- Lever that sets a variable pulley's height: hinged at one end, pulled down by a chain at the other, with the pulley's bearing housing between.
- Datum: the pulley's axis at the plate's mid-height; x toward the chain, mm.
- Hinge: 6 mm pin across at x -95, between lugs 17 apart.
- Bearing housing: 104 across, stands still, passes through the plate. It has a slot on each side, 5.06 wide, with its floor 47.9 from the axis; the plate must push it there.
- Chain: an M4 stud at x 111, y 8.5.
- Housing wall: 117.5 radius around the axis.
- The plate swings about 7 degrees each way.
- Push from the pulley: up to 1 kN (estimate).
- One per machine, 2,500 a year.

With the pulley pushing 1 kN up at 95 mm from the hinge, the chain holds 1,000 x 95 / 206 = 461 N. The plate bends most beside the pulley: 461 N x 0.111 m = 51 N m.

I cut it by laser from 10 mm S235. A 112 mm hole leaves 4 mm around the bearing housing for the swing. The sides are 10 mm wide at the narrowest, and there a 5 mm cross hole takes each pressed pin that reaches into the housing's slots. The two drilled sections together have about 290 mm³ of section modulus, so the stress is about 175 MPa against 235 MPa yield. That is tight, and the push is an estimate, so this needs a test.

The tail is 16 mm wide for the 17 mm gap and drilled 6.1 mm for the hinge pin. The nose tapers to stay inside the wall and has a 4 mm hole for the chain's stud. The cross holes are drilled in a jig, as a laser can't reach them.

The part in OpenSCAD (millimetres):

```openscad
// Speed change plate.

$fn = 192;

ROCKER_X = -95;
CHAIN_X = 111;
CHAIN_R = 8.5;
THICKNESS = 10;
eps = 0.01;

drilled = true;

function unit(v) = v / norm(v);

// The points of a corner at here, rounded to radius r.
function corner(before, here, after, r) =
    r == 0 ? [here] :
    let (
        back = unit(before - here),
        on = unit(after - here),
        half = acos(back * on) / 2,
        centre = here + unit(back + on) * r / sin(half),
        first = here + back * r / tan(half) - centre,
        start = atan2(first.y, first.x),
        turn = (180 - 2 * half) * sign(cross(-back, on)),
        steps = ceil(abs(turn) * $fn / 360)
    )
    [for (i = [0 : steps])
        let (a = start + turn * i / steps)
        centre + r * [cos(a), sin(a)]];

// A sketch through corners [u, v, radius].
module outline(points) {
    n = len(points);
    spots = [for (p = points) [p[0], p[1]]];
    polygon([for (k = [0 : n - 1])
        each corner(spots[(k + n - 1) % n], spots[k], spots[(k + 1) % n], points[k][2])]);
}

// Half an outline and its mirror image in v.
function mirrored(points) = concat(
    points,
    [for (k = [len(points) - 1 : -1 : 0]) [points[k][0], -points[k][1], points[k][2]]]
);

// A through hole along z, centred on the origin.
module bore(d, depth) {
    cylinder(d = d, h = depth + 2 * eps, center = true);
}

difference() {
    linear_extrude(THICKNESS, center = true)
        outline(mirrored([
            [ROCKER_X - 6, -8, 0],
            [ROCKER_X + 14, -8, 5],
            [-36, -66, 50],
            [30, -66, 60],
            [CHAIN_X + 5, -13, 3]
        ]));

    bore(112, THICKNESS);

    if (drilled) {
        translate([ROCKER_X, 0, 0]) rotate([90, 0, 0]) bore(6.1, 16);
        rotate([90, 0, 0]) bore(5, 132);
        translate([CHAIN_X, CHAIN_R, 0]) bore(4, THICKNESS);
    }
}
```
